- The left sole of a 1.77 kg walking robot, with a seat for the ankle servo. At times it carries the whole robot, even on its toe.
- Datum: the ankle servo's axis, which runs fore-aft 12.5 mm above the sole's underside.
- The weight line may wander 20 mm inward, 40 outward, 70 forward and 45 back. The other foot's axis is 68 mm away, and the two must stand side by side.
- Servo: 40.5 long fore-aft, 20 high, from 10 inward to 30 outward of the axis. Pilot holes for 2 mm tapping screws, as (outward, up): front (20.5, ±7), (27.5, 0); rear (12.5, ±7), (27.5, ±7).
- In front, a boss 13 in diameter and 1.5 proud; behind, an idler ring 18 in diameter, 0.9 off the case.
- Rubber is glued underneath. 1,000 a year.

The sole is 1 mm aluminium 5052-H32, laser-cut and bent, 124 mm long and 83 mm wide. It reaches 27 mm inward, which leaves 14 mm between the feet, and 56 mm outward.

The servo's seat comes from the sole itself: two tabs are bent up from a window under the case, 40.9 mm apart, so no bracket is added. The front tab passes 1 mm under the boss. The rear tab is cut back to 9.5 mm from the axis, where the idler ring has a radius of 9.

The window weakens the sole, so both long edges are raised as rims, 11 mm high and 7 mm in a dip beside the servo. With all 17.4 N on the toe, 51 mm ahead of the window, the moment is 0.89 N m. If the two strips beside the window carry it alone, the stress is about 35 MPa with the rims, and would be about 150 MPa flat.

The slots beside the tabs have round ends, because the sole bends most there.

The part in build123d (millimetres):

```python
"""Left foot. Stands on its sole, with the ankle roll axis over the y axis."""

import math
from build123d import *

T = 1.0
BEND_R = 1.0
SETBACK = BEND_R + T  # from the outside corner of a square bend to its flat
RELIEF = 0.6  # radius of each tab's upper corner at its inward end
CORNER_R, WIDE_R = 1.0, 3.0
SCREW_HOLE = 2.2
SERVO_L, SERVO_W, SERVO_H = 40.0, 20.0, 40.5
SERVO_NOSE = 10.0  # from the axis to the near end
SERVO_FAR = SERVO_L - SERVO_NOSE
ROW_1, ROW_2, ROW_3, ROW_HALF = 12.5, 20.5, 27.5, 7.0  # screw holes of the case
FIT = 0.4


def pair(row):
    return [(row, -ROW_HALF), (row, ROW_HALF)]


IDLER_HOLES = [*pair(ROW_1), *pair(ROW_3)]
CHANNEL = SERVO_H + FIT + 2 * T  # outside width of all that is screwed across a servo
SOLE = 12.5
FOOT_IN, FOOT_OUT = 27.0, 56.0
TOE, HEEL = 75.0, 49.0
FOOT_CLIP, FOOT_CLIP_X = 9.0, 21.5
FOOT_HOLE_IN = 10.5
RIM_HIGH, RIM_LOW, RIM_RAMP, RIM_STEP = 11.0, 7.0, 8.0, 4.0
RIM_DIP = (-32.0, 6.0)
WINDOW_IN, WINDOW_OUT = 13.0, 34.0
TAB_FRONT, TAB_LOW, TAB_STEP = 3.5, -7.5, 9.5
TAB_REAR_LOW = -9.5  # clears the idler horn


def setback(angle):
    return SETBACK * math.tan(math.radians(abs(angle) / 2))


def bend(sheet, start, end, angle):
    """Adds a bend along the edge start-end of the sheet that lies on this plane; a positive angle folds toward the plane's normal.
    Gives the plane of the flange, which lies left of the edge: x runs along the edge, and y counts from the outside corner."""
    a, b = sheet.from_local_coords(start), sheet.from_local_coords(end)
    along, up = (b - a).normalized(), sheet.z_dir
    hinge = Axis(a + up * (SETBACK if angle > 0 else -BEND_R), along if angle > 0 else -along)
    revolve(Face(Wire.make_polygon([a, b, b + up * T, a + up * T])), hinge, abs(angle))
    root = a + along * (sheet.origin - a).dot(along) - up.cross(along) * setback(angle)
    return Plane(Vertex(root).rotate(hinge, abs(angle)).center(), along, up.rotate(Axis((0, 0, 0), hinge.direction), abs(angle)))


def outline(*corners):
    """A face through corners (x, y) or (x, y, radius)."""
    face = Face(Wire.make_polygon([c[:2] for c in corners]))
    for x, y, radius in (c for c in corners if len(c) == 3):
        face = face.fillet_2d(radius, [face.vertices().sort_by_distance((x, y, 0))[0]])
    return face if face.normal_at().Z > 0 else -face


def holes(places, diameter=SCREW_HOLE):
    with Locations(*places):
        Circle(diameter / 2, mode=Mode.SUBTRACT)


FOOT_FRONT_HOLES = [(ROW_3, 0), (ROW_2, -ROW_HALF)]  # along the servo, and up

inner, outer = -FOOT_IN + SETBACK, FOOT_OUT - SETBACK
front, rear = -TOE + FOOT_CLIP, HEEL - FOOT_CLIP
root = CHANNEL / 2 - T + SETBACK
with BuildPart() as foot:
    with BuildSketch():
        add(outline((inner, front), (-FOOT_IN + FOOT_CLIP_X, -TOE, WIDE_R), (FOOT_OUT - FOOT_CLIP_X, -TOE, WIDE_R), (outer, front),
                    (outer, rear), (FOOT_OUT - FOOT_CLIP_X, HEEL, WIDE_R), (-FOOT_IN + FOOT_CLIP_X, HEEL, WIDE_R), (inner, rear)))
        add(outline((-WINDOW_IN, -root), (WINDOW_OUT, -root), (WINDOW_OUT, root), (-WINDOW_IN, root)), mode=Mode.SUBTRACT)
        for x0, x1 in ((-WINDOW_IN, -SERVO_NOSE), (SERVO_FAR, WINDOW_OUT)):  # reliefs beside the tabs, fully round where the sole bends most
            with Locations(((x0 + x1) / 2, 0)):
                SlotCenterToCenter(2 * root, x1 - x0, rotation=90, mode=Mode.SUBTRACT)
        holes([(x, y) for x in (-FOOT_IN + FOOT_HOLE_IN, FOOT_OUT - FOOT_HOLE_IN) for y in (front, rear)])
    extrude(amount=T)
    for s, x in ((-1, inner), (1, outer)):
        start, end = ((x, rear), (x, front))[::s]
        with BuildSketch(bend(Plane.XY, start, end, 90)):
            rim = [(front, SETBACK), (front + RIM_RAMP, RIM_HIGH, CORNER_R), (RIM_DIP[0], RIM_HIGH, CORNER_R), (RIM_DIP[0] + RIM_STEP, RIM_LOW, CORNER_R),
                   (RIM_DIP[1] - RIM_STEP, RIM_LOW, CORNER_R), (RIM_DIP[1], RIM_HIGH, CORNER_R), (rear - RIM_RAMP, RIM_HIGH, CORNER_R), (rear, SETBACK)]
            add(outline(*((-s * c[0], *c[1:]) for c in rim)))
        extrude(amount=T)
    for s, low, top, screws in ((1, TAB_LOW, TAB_FRONT, FOOT_FRONT_HOLES), (-1, TAB_REAR_LOW, SERVO_W / 2, IDLER_HOLES)):  # tabs raised from the window
        start, end = ((-SERVO_NOSE, -s * root), (SERVO_FAR, -s * root))[::s]
        with BuildSketch(bend(Plane.XY, start, end, 90)):
            tab = [(-SERVO_NOSE, SETBACK), (-SERVO_NOSE, SOLE + low, RELIEF), (TAB_STEP, SOLE + low, CORNER_R),
                   (TAB_STEP, SOLE + top, CORNER_R), (SERVO_FAR, SOLE + top, CORNER_R), (SERVO_FAR, SETBACK)]
            add(outline(*((s * c[0], *c[1:]) for c in tab)))
            holes([(s * row, SOLE + up) for row, up in screws])
        extrude(amount=T)

result = foot.part
```
